A laser scanner looks out through a horizontal slot round a vehicle's nose. This part closes the slot from above. Distances run back from the nose, and sideways from the middle.

- The outside follows the body: 440 mm wide, corner radius 45 mm. The slot ends 180 mm back on both flanks, where the 1.5 mm side skin begins, flush with the outline.
- Below stands the slot's 1.5 mm back wall. Its front face is 103 mm back as far as 60 mm each side, then runs out to the flanks at 26° from crosswise.
- Above stands the 1.5 mm front panel with three push buttons, flush with the outline.
- The space above the slot allows 2 mm of height.
- Scanner cables rise near the middle, 141 mm back.
- Two frame posts stand behind the wall. Their front faces are 168 mm back, from 140 mm to 180 mm each side.
- Hands reach into the slot to wipe the scanner.
- One per vehicle, 300 a year.

Hands pass this edge whenever the scanner is wiped, so the visible rim matters as much as the fit. The part is a flat plate, laser-cut from 2 mm DC01 and welded between wall and front panel. Its outside lies flush with the body, and the edge facing the slot is milled to a 1.5 mm radius.

Milling a thin plate along a curved edge needs a firm hold. Two 6.6 mm holes, 118 mm back and 30 mm either side, take clamping screws. They lie behind the slot's back wall, where nobody sees them. The flanks reach 190 mm beyond the screws and would spring under the cutter, so a toe clamp at the rear edge holds each of them down as well.

The rear edge follows the wall's splay and stands about 2.5 mm behind it, which gives a ledge for the weld. The frame posts are only 2 mm further back, so the ledge can't grow. In the middle the plate runs on to 130 mm back. That makes room for the clamping holes and stays 11 mm clear of the cables.

CAD program (CadQuery, mm):

```python
"""Slot roof, drawn upside down: the face towards the slot is z = 2. The origin is the vehicle's middle, and the nose is at x = -315."""

import math
import cadquery as cq

HALF_L = 315
HALF_W = 220
CORNER_R = 45
SKIN_T = 1.5
SLOT_X = -135
SLOT_SPLAY = 26
SLOT_T, SLOT_ROUND = 2, 1.5
SLOT_LAND = 4.5
LEDGE_X = -185
LEDGE_HOLE = (-197, 30)
CLEAR = {3: 3.4, 4: 4.5, 5: 5.5, 6: 6.6}
SIDES = (-1, 1)


def both_sides(points):
    return [(x, side * y) for side in SIDES for x, y in points]


plate = (
    cq.Workplane("XY")
    .moveTo((SLOT_X - HALF_L) / 2, 0)
    .rect(SLOT_X + HALF_L, 2 * HALF_W)
    .extrude(SLOT_T)
    .edges("|Z and <X")
    .fillet(CORNER_R)
    .faces(">Z")
    .edges("not >X")
    .fillet(SLOT_ROUND)
)

land = (SLOT_X + SLOT_LAND, HALF_W - SKIN_T)  # the back edge follows the splayed wall
ledge = (LEDGE_X, land[1] - (land[0] - LEDGE_X) / math.tan(math.radians(SLOT_SPLAY)))
back = (
    cq.Workplane("XY")
    .moveTo(SLOT_X + SLOT_LAND / 2, 0)
    .rect(SLOT_LAND, 2 * land[1])
    .extrude(SLOT_T)
)
opening = (
    cq.Workplane("XY")
    .polyline(both_sides([ledge])[::-1] + both_sides([land]))
    .close()
    .extrude(SLOT_T)
)
holes = (
    cq.Workplane("XY")
    .pushPoints(both_sides([LEDGE_HOLE]))
    .circle(CLEAR[6] / 2)  # screws hold the plate here while its edge is milled
    .extrude(SLOT_T)
)

result = plate.union(back).cut(opening).cut(holes)
```
